- Two of these hold the sloping nose plate of a toy car that children assemble.
- Each stands on an upright block face, 15 mm square. The datum is the middle of that face, where a dovetail groove runs across the car: 3 mm at the face, 4.1 mm inside, 2.7 mm deep.
- The nose plate must lie at 60 degrees to that face. It has square dovetail pegs, 2.55 mm high, 3.1 mm at the neck and 4.2 mm at the head, in a row across the car. One of them belongs to each piece, and the plate slides on from the side.
- A child may fit the piece either way up, and the plate must still go on.
- The nose meets skirting boards at 0.2 m/s with a 140 g car behind it.
- Yearly need: 40,000.

"Either way up" makes this an equilateral prism: 15 mm sides, 15 mm long, with a peg on the base and the same groove in both slopes. Whichever slope faces up takes the plate at 60 degrees.

The two grooves come close to each other near the tip and leave a web of 1.2 mm. That is enough for a light plate and a bump of 0.5 x 0.14 x 0.2² = 3 mJ. Below them the section would be a thick lump, so a 2.2 mm hole runs through it and leaves about 1.4 mm to the base and to each groove. The sharp edges end in 0.5 mm lands.

It is PA6, injection moulded, so that the grooves can spring over their pegs. Grooves and hole all run along the mould's opening, so the tool needs no slide. The halves meet on the peg, and the plastic enters there through a 0.4 mm recess.

CAD program (CadQuery, mm):

```python
"""Prism. The 60 degree wedge under the nose plate: a peg below, and a groove in each slope.

It is drawn lying on the block's face, z = 0, with the datum as origin: in the car z points forward, and x up or down.
"""

from math import radians, sin, sqrt
import cadquery as cq

GRID = 15
HALF = GRID / 2
MOUTH = 3
NECK = 0.6  # depth over which it keeps that width
WIDE = 4.1  # its full width
FLARE = 2.1  # depth at which it is widest
GROOVE_DEPTH = 2.7
PEG_H = 2.55
GRIP = 0.1  # pegs, tongues and rails are so much wider than their grooves, which spring open
LEAD_IN = 0.3
WALL = 1.4  # between the hole and the base
GATE_RECESS_W, GATE_RECESS, GATE_RECESS_R = 2, 0.4, 0.3  # keeps a gate's stub under a fitting face
PRISM_TIP = 0.5  # land on the edges of the 60 degree wedge
PRISM_CORE_D = 2.2  # leaves a full wall to the base and to both grooves
SIDES = (-1, 1)  # the slopes toward -x and +x


def dovetail(play, top):
    """The system's section, wider than a groove's by play, and rounded from its widest line to its top."""
    neck, head, radius = (MOUTH + play) / 2, (WIDE + play) / 2, top - FLARE
    inset = radius * (1 - sqrt(0.5))  # from the square corner to the middle of the arc
    return (
        cq.Workplane("YZ")
        .moveTo(-head, FLARE)
        .lineTo(-neck, NECK)
        .lineTo(-neck, 0)
        .lineTo(neck, 0)
        .lineTo(neck, NECK)
        .lineTo(head, FLARE)
        .threePointArc((head - inset, top - inset), (head - radius, top))
        .lineTo(radius - head, top)
        .threePointArc((inset - head, top - inset), (-head, FLARE))
        .close()
    )


def groove():
    """The room of a flat groove that runs along x and sinks toward +z; its floor has round corners."""
    return dovetail(0, GROOVE_DEPTH).extrude(GRID, both=True)


def tongue(length):
    """A dovetail bar along x that stands on z = 0, with a lead-in at both ends."""
    plan = cq.Workplane("XY").rect(length, WIDE + GRIP).extrude(PEG_H).edges("|Z").chamfer(LEAD_IN)
    return dovetail(GRIP, PEG_H).extrude(length / 2, both=True).intersect(plan)


def peg():
    """The square peg, which enters a groove either way."""
    bar = tongue(WIDE + GRIP)
    return bar.intersect(bar.rotate((0, 0, 0), (0, 0, 1), 90))


def gate_recess(length=HALF):
    """The room of a shallow channel along x, in a face at z = 0."""
    return cq.Workplane("XY").box(length, GATE_RECESS_W, 2 * GATE_RECESS).edges("|X").fillet(GATE_RECESS_R)


def gated_peg():
    """A peg through which its piece is filled; the recess runs the way that the mould opens."""
    return peg().cut(gate_recess().translate((0, 0, PEG_H)))


prism = (
    cq.Workplane("XZ")
    .polyline([(-HALF, 0), (HALF, 0), (0, GRID * sin(radians(60)))])
    .close()
    .extrude(HALF, both=True)
    .edges("|Y")
    .chamfer(PRISM_TIP)
    .faces("<Y")
    .workplane(origin=(0, 0, WALL + PRISM_CORE_D / 2))
    .hole(PRISM_CORE_D)
)

for side in SIDES:
    prism = prism.cut(
        groove()
        .rotate((0, 0, 0), (0, 0, 1), 90)
        .rotate((0, 0, 0), (0, 1, 0), 180 + side * 60)
        .translate((side * HALF / 2, 0, HALF * sin(radians(60))))
    )

prism = prism.union(
    gated_peg()
    .rotate((0, 0, 0), (1, 0, 0), 180)
    .rotate((0, 0, 0), (0, 0, 1), 90)
)

result = prism
```
